Outer half of a two-part wheel for a small off-road vehicle; 72 a year. z runs outward from the tyre's middle plane, angles from the key, in mm.

- Tubeless tyre for a 6 x 3.5 inch rim: bead seat 152.4 across, bead face at z 44.5. It needs a valve with an M6 thread, reachable from outside.
- Inner half: flat face at z 24 with a 96 bore; six M6 threads on a 112 circle at 30, 90, 150 degrees and so on. An O-ring 133 x 2 in a groove in that face keeps the tyre's air in; it needs a smooth, plain face against it.
- Axle 25, with a key 8 wide standing 3 above it from z 33.5 to 49.5.
- Clamped with 15 kN between a 30 mm sleeve at z 33 and a 40 mm nut at z 52.
- The drive's nose, 53 across, ends at z 32.
- Torque 28 N m steady, 78 peak; sideways knock 1.2 kN at radius 165.
- Mud and water.

The shape is mostly round, so I turn it from 6061 and mill only the dish. The bead seat and its 172 mm flange follow the tyre. A short pilot enters the inner half's bore and centres the two.

Three kidney pockets, 10 deep, lighten the disc and give each pair of M6 screws a 4 mm floor to clamp. Between them stand three spokes about 22 wide. The one at the key takes the valve thread, and a 3 mm cross hole leads the air on to the tyre.

The back is hollowed to z 33, 1 mm clear of the drive's nose. That leaves a 5 mm web round the hub. It is the weak place: a plate formula puts the sideways knock at up to 270 MPa, near yield, so it needs a test.

The key sees 93 MPa at steady torque. At peak the nut's friction has to help.

CAD program (CadQuery, mm):

```python
"""Outer rim. The dished half, with three spokes and the centre boss; the valve stands in the spoke on +x."""

import math
import cadquery as cq

PITCH = {3: 0.5, 4: 0.7, 5: 0.8, 6: 1, 8: 1.25}
TAP_DRILL = {3: 2.5, 4: 3.3, 5: 4.2, 6: 5, 8: 6.8}
CLEARANCE = {3: 3.4, 4: 4.5, 5: 5.5, 6: 6.6}
LEAD_IN = 0.5
AXLE_D = 25
SPIGOT_PLAY = 0.15
BEAD_R = 76.2
BEAD_HALF = 44.5
LIP_R = 86
LIP_T = 3
SPLIT = 24
RIM_PILOT_R = 48
HUB_BACK = 33
WHEEL_FACE = 38
BOSS_END = 52
BOSS_D = 44
DISH_R = 69.5
DISH_SLOPE = 30
KIDNEY_R, KIDNEY_W, KIDNEY_ARC, KIDNEY_FLOOR, VALVE_R, AIR_Z = 56, 25, 70, 28, 57, 31
RIM_SCREWS = range(30, 360, 60)
WHEEL_KEY = (8, 7, 16)
WHEEL_KEYWAY = 15.8


def polar(radius, angle):
    return radius * math.cos(math.radians(angle)), radius * math.sin(math.radians(angle))


THIRDS = (0, 120, 240)


def outer_rim_section():
    bore, boss, pilot, top = AXLE_D / 2, BOSS_D / 2, RIM_PILOT_R - SPIGOT_PLAY / 2, BEAD_HALF + LIP_T
    lip = [(BEAD_R, BEAD_HALF), (LIP_R - 1, BEAD_HALF), (LIP_R, BEAD_HALF + 1), (LIP_R, top - 1), (LIP_R - 1, top)]
    dish = [(DISH_R + (top - WHEEL_FACE) * math.tan(math.radians(DISH_SLOPE)), top), (DISH_R, WHEEL_FACE), (boss, WHEEL_FACE)]
    return [(bore + LEAD_IN, HUB_BACK), (40, HUB_BACK), (40, SPLIT - 3), (pilot - LEAD_IN, SPLIT - 3), (pilot, SPLIT - 3 + LEAD_IN), (pilot, SPLIT), (BEAD_R - 1, SPLIT), (BEAD_R, SPLIT + 1),
            *lip, *dish, (boss, BOSS_END - 1), (boss - 1, BOSS_END), (bore, BOSS_END), (bore, HUB_BACK + LEAD_IN)]


def kidney(middle):
    """A round-ended pocket along an arc, centred on the angle middle."""
    inner, outer = KIDNEY_R - KIDNEY_W / 2, KIDNEY_R + KIDNEY_W / 2
    start, end = middle - KIDNEY_ARC / 2, middle + KIDNEY_ARC / 2
    (sx, sy), (ex, ey) = polar(KIDNEY_R, start), polar(KIDNEY_R, end)
    (sdx, sdy), (edx, edy) = polar(KIDNEY_W / 2, start - 90), polar(KIDNEY_W / 2, end + 90)
    return (
        cq.Workplane("XY", origin=(0, 0, KIDNEY_FLOOR))
        .moveTo(*polar(outer, start))
        .threePointArc(polar(outer, middle), polar(outer, end))
        .threePointArc((ex + edx, ey + edy), polar(inner, end))
        .threePointArc(polar(inner, middle), polar(inner, start))
        .threePointArc((sx + sdx, sy + sdy), polar(outer, start))
        .close()
        .extrude(WHEEL_FACE - KIDNEY_FLOOR)
    )


rim = cq.Workplane("XZ").polyline(outer_rim_section()).close().revolve(360, (0, 0, 0), (0, 1, 0))

for spoke in THIRDS:
    rim = rim.cut(kidney(spoke + 60))

screw_holes = (
    cq.Workplane("XY", origin=(0, 0, SPLIT))
    .pushPoints([polar(KIDNEY_R, a) for a in RIM_SCREWS])
    .circle(CLEARANCE[6] / 2)
    .extrude(KIDNEY_FLOOR - SPLIT)
)
rim = rim.cut(screw_holes)

valve = cq.Workplane("XY", origin=(VALVE_R, 0, WHEEL_FACE))
rim = rim.cut(valve.circle(6 / 2).extrude(-7.5))
rim = rim.cut(valve.circle(TAP_DRILL[6] / 2).extrude(-(7.5 + 2 * PITCH[6])))

# lets the air into the tyre
air = cq.Workplane("YZ", origin=(VALVE_R, 0, AIR_Z)).circle(3 / 2).extrude(BEAD_R - VALVE_R)
rim = rim.cut(air)

keyway = cq.Workplane("XY", origin=(0, 0, HUB_BACK)).box(
    WHEEL_KEYWAY, WHEEL_KEY[0], BOSS_END - HUB_BACK, centered=(False, True, False)
)
rim = rim.cut(keyway)

result = rim
```
